Design the back wall of the base box under a spray gun lift. Datum: lower left corner of its outer face, as seen from the machine's front; x right, z up, y into the box.

- It stands on a steel floor plate at z = 0, from x = 0 to 556.5, and is welded to it. The plate's side edges, at x = 0 and 558, are bent down with an outside radius of 8 mm.
- A 10 mm deck rests on it from x = 237 to the right end, underside at z = 190, and passes down up to 2,000 N.
- Left of the deck a hood closes the box. Its inside runs level at z = 200 to x = 56, then slopes to x = 0, z = 144.
- A strip for the hood's screws sits against the inner face, x 90 to 220, z 194 to 200.
- A removable panel closes the right end, with M5 screws along x at y = 32, z = 20 and 180.
- Two M20 panel sockets sit at x = 487, z = 45 and 115.

Expect thinner and wiping. We need 150 a year.

The wall has to close the box, prop the deck and give the side panel something to screw to. One piece of 3 mm S235, laser-cut and bent once, does all three. The deck's 2,000 N spreads over 319.5 × 3 mm, about 2 N/mm², so load doesn't set the thickness.

The right end turns inward as a 42 mm flange. Its two 6.4 mm holes take pressed-in M5 nuts, 10 mm from the free edge and well clear of the 3 mm inside bend. The panel then comes off without anyone holding a nut inside.

The top edge steps from 190 to 200 mm at x = 237, so that the deck's upper face finishes level with the hood's support. From there the outline follows the hood down its slope, with the corners rounded to 4 mm. The socket holes are 20.5 mm, an easy fit for M20. All openings are cut in the flat, before bending.

The floor plate curves away at both ends. A straight foot would leave a gap of up to 8 mm at the lower left corner, and of 0.8 to 3.3 mm under the flange, so the foot follows the curve down. At the left it stops 3 mm down, where it is still 1.8 mm wide; a finer point would burn away under the laser. At the right it stops 0.8 mm down, so that the flange's square-cut edge meets the plate along its inner face. That leaves a gap up to 5 mm high and 1.8 mm wide at the left corner, and one that opens to 2.5 mm under the flange's outer face. The weld along the foot must fill both, or thinner runs into the box. It is ground flush at both ends, where hood and panel lie against the wall.

CAD program (build123d, mm):

```python
"""Rear wall. x = 0 lies 392 mm to the right of the brief's datum, and the box lies toward -y."""

import math
from build123d import *

CLINCH = {5: (6.4, 8.7, 2), 6: (8.7, 11, 4)}  # shank, body, height
SKIN = 1.5  # thickness of the side panel
BASE_X = -113
BOX_W = 558
BOX_D = 368
TRAY_Z = 130
DECK_Z = 330
WALL_T = 3
WALL_FLANGE = 42
DECK_T = 10
BEVEL = 56
HOOD_X = -155
PLATE_R = 8  # outside radius of the floor plate's bent edges
FOOT_DROP = (3, 0.8)  # how far the foot follows them down: left corner, flange
HATCH_W, HATCH_H, HATCH_Z, HATCH_EDGE = 276, 130, 219, 11
PANEL_SCREWS = (304, 160)
SOCKET_X, SOCKET_Z, SOCKET_D = 95, (175, 245), 20
BOX_L, BOX_R = BASE_X - BOX_W / 2, BASE_X + BOX_W / 2 - SKIN
BOX_H = DECK_Z - TRAY_Z


def outline(points, plane=Plane.XY):
    """A polygon; a third number rounds that corner."""
    with BuildSketch() as sketch:
        turn = sum(a[0] * b[1] - a[1] * b[0] for a, b in zip(points, [*points[1:], points[0]]))
        Polygon(*[p[:2] for p in (points if turn > 0 else points[::-1])], align=None)
        for p in points:
            if len(p) > 2 and p[2]:
                fillet(sketch.vertices().sort_by_distance((p[0], p[1], 0))[0], p[2])
    return plane * sketch.sketch


def discs(points, diameter, plane=Plane.XY):
    with BuildSketch() as sketch:
        with Locations(*points):
            Circle(diameter / 2)
    return plane * sketch.sketch


def folded(path, thickness, radius, plane=Plane.XY):
    """The section of a bent sheet whose outside follows the path."""
    way = [(Vector(b) - Vector(a)).normalized() for a, b in zip(path, path[1:])]
    side = math.copysign(thickness, way[0].cross(way[1]).Z)
    normal = [Vector(-w.Y, w.X) for w in way]
    mitre = [normal[0], *((a + b) / (1 + a.dot(b)) for a, b in zip(normal, normal[1:])), normal[-1]]
    bent = [0, *[1] * (len(path) - 2), 0]
    outside = [(*p, b * (radius + thickness)) for p, b in zip(path, bent)]
    inside = [(p[0] + side * m.X, p[1] + side * m.Y, b * radius) for p, m, b in zip(path, mitre, bent)]
    return outline(outside + inside[::-1], plane)


back = True

inward = -1 if back else 1
with BuildPart() as p:
    extrude(folded([(BOX_L, 0), (BOX_R, 0), (BOX_R, inward * WALL_FLANGE)], WALL_T, WALL_T, Plane.XY.offset(-FOOT_DROP[0])), FOOT_DROP[0] + BOX_H)
    profile = [(BOX_L, -FOOT_DROP[0]), (BASE_X, -FOOT_DROP[0]), (BASE_X, -FOOT_DROP[1]), (BOX_R, -FOOT_DROP[1]), (BOX_R, BOX_H - DECK_T), (HOOD_X, BOX_H - DECK_T), (HOOD_X, BOX_H), (BOX_L + BEVEL, BOX_H, 4), (BOX_L, BOX_H - BEVEL, 4)]
    extrude(outline(profile, Plane.XZ), WALL_FLANGE, both=True, mode=Mode.INTERSECT)
    plate_l, plate_r = BASE_X - BOX_W / 2, BASE_X + BOX_W / 2
    floor_plate = [(plate_l, -2 * PLATE_R), (plate_r, -2 * PLATE_R), (plate_r, 0, PLATE_R), (plate_l, 0, PLATE_R)]
    extrude(outline(floor_plate, Plane.XZ), WALL_FLANGE, both=True, mode=Mode.SUBTRACT)  # the foot fits over its rounded edges
    panel_holes = [(inward * (BOX_D - PANEL_SCREWS[0]) / 2, (BOX_H + s * PANEL_SCREWS[1]) / 2) for s in (-1, 1)]
    extrude(discs(panel_holes, CLINCH[5][0], Plane.YZ), BOX_R, mode=Mode.SUBTRACT)
    with BuildSketch(Plane.XZ):
        if back:
            with Locations(*[(SOCKET_X, z - TRAY_Z) for z in SOCKET_Z]):
                Circle((SOCKET_D + 0.5) / 2)
        else:
            with Locations((BASE_X, HATCH_Z - TRAY_Z)):
                RectangleRounded(HATCH_W - 4 * HATCH_EDGE, HATCH_H - 2 * HATCH_EDGE, 10)
                with GridLocations(HATCH_W - 2 * HATCH_EDGE, HATCH_H - 2 * HATCH_EDGE, 2, 2):
                    Circle(CLINCH[5][0] / 2)
    extrude(amount=WALL_T, both=True, mode=Mode.SUBTRACT)

result = p.part
```
